- Job: circuit board and only chassis of a two-wheel racing robot. Distances are from the axle's middle.
- Top face 3.5 mm above a floor with 1 mm joints; 0.6 mm screw heads sit underneath.
- Two motor clamps: M2 screws ±10 mm from the axle, 22 and 29 mm off centre. A 10 mm wide belly under each sits in the board, 19 to 32 mm off centre.
- Tyres: 22 mm diameter, from 46.5 mm outward.
- Boom: M2 screws 84.5 mm ahead, ±14 mm; 2.4 mm pegs 91 mm ahead, ±19 mm.
- Battery holder: M2 screws 29 and 43 mm ahead, 20.3 mm left and 32.3 mm right. A 19 mm strap passes beneath it, 10.5 mm right, round a 25.5 mm pack.
- Marker arms: 2 × 3 pins at 2.54 mm, 64 mm ahead, ±49 mm.
- Sensor header: 1 × 11 pins at 2.54 mm, 91 mm ahead, in the middle.
- Battery header: Micro-Fit, 2 pins at 3 mm and two pegs, 19.5 mm ahead, 39.5 mm left. Motor headers: Nano-Fit, 2 pins at 2.5 mm and one peg each, 11.5 mm behind, ±11 mm.
- Buzzer: 2 pins 7.6 mm apart, 66 mm ahead, 37.5 mm right. Start receiver: three wires, 64 to 69.5 mm ahead, 16 to 26.5 mm left.
- Load: 2.2 N robot lifted by its nose; centre of mass 35 mm ahead.
- 5 a year.

The floor decides the thickness. From a top face at 3.5 mm, 1.6 mm FR4 leaves 1.9 mm below the board and 1.3 mm below the screw heads, so a 1 mm joint passes.

The outline follows the neighbours. A 46 mm wide tongue runs forward under the boom, ears reach 53 mm out to the marker arms, and behind them the edge steps in. The tail is 66 mm wide, which keeps it inside the tyres.

Open notches, 10.4 mm wide, take the clamps' bellies with 0.2 mm play each side. A 28.5 × 20 mm window lets the strap pass within the board's thickness, so it doesn't hang below.

Lifted by the nose, the tongue is loaded most at its screws, 84.5 mm ahead: about 2.2 N × 49.5 mm = 109 N·mm over 41.6 × 1.6² / 6 = 17.7 mm³, or 6 MPa, which is little for FR4. The outline is routed with 2 mm corners, but 0.5 mm inside the notches, which takes a 1 mm cutter. Screw holes are 2.2 mm and the boom's peg holes 2.6 mm; the battery header's pegs take 1.27 mm holes and the motor headers' 1.3 mm.

The part in build123d (millimetres):

```python
"""Main board. The origin is in its underside, below the axle's middle; -x is ahead and +y is right."""

from collections import namedtuple
from build123d import *

LEFT, RIGHT = SIDES = (-1, 1)
MOTOR_FACE_Y = 43
GEARHEAD_L = 11
PITCH = 2.54
PIN_HOLE_D = 1.0
SENSOR_WAYS = 11
Series = namedtuple("Series", "pitch body header_h sleeve_w sleeve_l corner keyed contact_w pegs peg_d")
MICRO_FIT = Series(pitch=3, body=(3.9, 6.85), header_h=9.9, sleeve_w=2.54, sleeve_l=6.8, corner=0.8, keyed=1, contact_w=1.4,
                   pegs=((-1.96, -4.5), (-1.96, 4.5)), peg_d=1.27)
NANO_FIT = Series(pitch=2.5, body=(3.48, 5.94), header_h=9, sleeve_w=2, sleeve_l=6.4, corner=0.6, keyed=-1, contact_w=1.2,
                  pegs=((1.34, 0),), peg_d=1.3)
MOTOR_HOLE_D = 1.2  # for the pins of the Nano-Fit 105309 header
BOARD_T, BOARD_CORNER_R = 1.6, 2
TONGUE_X, TONGUE_Y = -97, 23  # under the boom
TAIL_X, TAIL_Y = 15, 33  # behind and under the clamps
SHOULDER_X, SHOULDER_Y, WAIST_X, WAIST_Y = -73, 38, -52, 42
WING_X, WING_Y, EAR_Y = (-39.5, -11), 51, 53
SENSOR_HEADER_X, POWER_HEADER, MOTOR_HEADER = -91, (-19.5, -39.5), (11.5, 11)
RECEIVER_PADS = ((-69.5, -26.5), (-67, -16), (-64, -16))  # supply, signal, ground
BUZZER = (-66, 37.5)
BUZZER_PITCH = 7.6
SCREW_HOLE_D = 2.2
PEG_HOLE_D = 2.6
CLAMP_W = 13
CLAMP_Y = MOTOR_FACE_Y - GEARHEAD_L - CLAMP_W / 2
CLAMP_SCREW_PITCH = (20, 7)
BELLY_W = 10
BELLY_PLAY = 0.2
BOOM_SCREW = (-84.5, 14)
BOOM_PEG = (-91, 19)
ARM_X = -64
ARM_W = 11.5
ARM_ROOT_Y = 49
CELLS = 3
CELL_T = 8.5
BATTERY_X = -36
BATTERY_Y = (-17, 29)
BATTERY_W, BATTERY_L = CELLS * CELL_T, BATTERY_Y[1] - BATTERY_Y[0]
STRAP_W = 19
STRAP_Y = 10.5
STRAP_WINDOW = (BATTERY_W + 3, STRAP_W + 1)  # the strap passes under the holder's floor within the board's thickness
HOLDER_SCREW_PITCH = 14
HOLDER_SCREW_SET = 3.3


def row(count, pitch=PITCH):
    return [(k - (count - 1) / 2) * pitch for k in range(count)]


def both_sides(*points):
    return [(x, side * y) for side in SIDES for x, y in points]


CLAMP_SCREWS = both_sides(*[(x, CLAMP_Y + y) for x in row(2, CLAMP_SCREW_PITCH[0]) for y in row(2, CLAMP_SCREW_PITCH[1])])
HOLDER_PILOTS = [(x, y) for y in (-HOLDER_SCREW_SET, BATTERY_L + HOLDER_SCREW_SET) for x in row(2, HOLDER_SCREW_PITCH)]
HOLDER_SCREWS = [(BATTERY_X + x, BATTERY_Y[0] + y) for x, y in HOLDER_PILOTS]
BOARD_SCREWS = CLAMP_SCREWS + HOLDER_SCREWS + both_sides(BOOM_SCREW)
POWER_PEGS = [(POWER_HEADER[0] - y, POWER_HEADER[1] + x) for x, y in MICRO_FIT.pegs]
MOTOR_PEGS = both_sides(*[(MOTOR_HEADER[0] + x, MOTOR_HEADER[1] + y) for x, y in NANO_FIT.pegs])
ARM_ROOT_PINS = [(x, ARM_ROOT_Y + y) for y in row(2) for x in row(3)]
BOARD_PINS = {
    "sensor": [(SENSOR_HEADER_X, -y) for y in row(SENSOR_WAYS)],
    "power": [(POWER_HEADER[0] + x, POWER_HEADER[1]) for x in row(2, -MICRO_FIT.pitch)],  # Micro-Fit circuit 1 is plus
    "left motor": [(MOTOR_HEADER[0], -MOTOR_HEADER[1] + y) for y in row(2, NANO_FIT.pitch)],
    "right motor": [(MOTOR_HEADER[0], MOTOR_HEADER[1] + y) for y in row(2, NANO_FIT.pitch)],
    "left arm": [(ARM_X - x, -y) for x, y in ARM_ROOT_PINS],
    "right arm": [(ARM_X + x, y) for x, y in ARM_ROOT_PINS],
    "buzzer": [(BUZZER[0], BUZZER[1] + y) for y in row(2, -BUZZER_PITCH)],  # pin 1 is plus
    "receiver": list(RECEIVER_PADS),
}

half = [(TONGUE_X, TONGUE_Y), (SHOULDER_X, TONGUE_Y), (SHOULDER_X, SHOULDER_Y), (ARM_X - ARM_W / 2, EAR_Y), (ARM_X + ARM_W / 2, EAR_Y),
        (ARM_X + ARM_W / 2, WAIST_Y), (WAIST_X, WAIST_Y), (WING_X[0], WING_Y), (WING_X[1], WING_Y), (WING_X[1], TAIL_Y), (TAIL_X, TAIL_Y)]
with BuildPart() as board:
    with BuildSketch() as outline:
        Polygon(*[(x, -y) for x, y in half], *half[::-1], align=None)
        fillet(outline.vertices(), BOARD_CORNER_R)
        with Locations(*both_sides((0, CLAMP_Y + CLAMP_W / 2))):
            RectangleRounded(BELLY_W + 2 * BELLY_PLAY, 2 * (CLAMP_W + 2 * BELLY_PLAY), 0.5, mode=Mode.SUBTRACT)
        with Locations((BATTERY_X, STRAP_Y)):
            RectangleRounded(*STRAP_WINDOW, 1, mode=Mode.SUBTRACT)
    extrude(amount=BOARD_T)
    with Locations(*BOARD_SCREWS):
        Hole(SCREW_HOLE_D / 2)
    with Locations(*both_sides(BOOM_PEG)):
        Hole(PEG_HOLE_D / 2)
    with Locations(*POWER_PEGS):
        Hole(MICRO_FIT.peg_d / 2)
    with Locations(*MOTOR_PEGS):
        Hole(NANO_FIT.peg_d / 2)
    with Locations(*[pin for pins in BOARD_PINS.values() for pin in pins]):
        Hole(PIN_HOLE_D / 2)
    with Locations(*BOARD_PINS["left motor"], *BOARD_PINS["right motor"]):
        Hole(MOTOR_HOLE_D / 2)

result = board.part
```
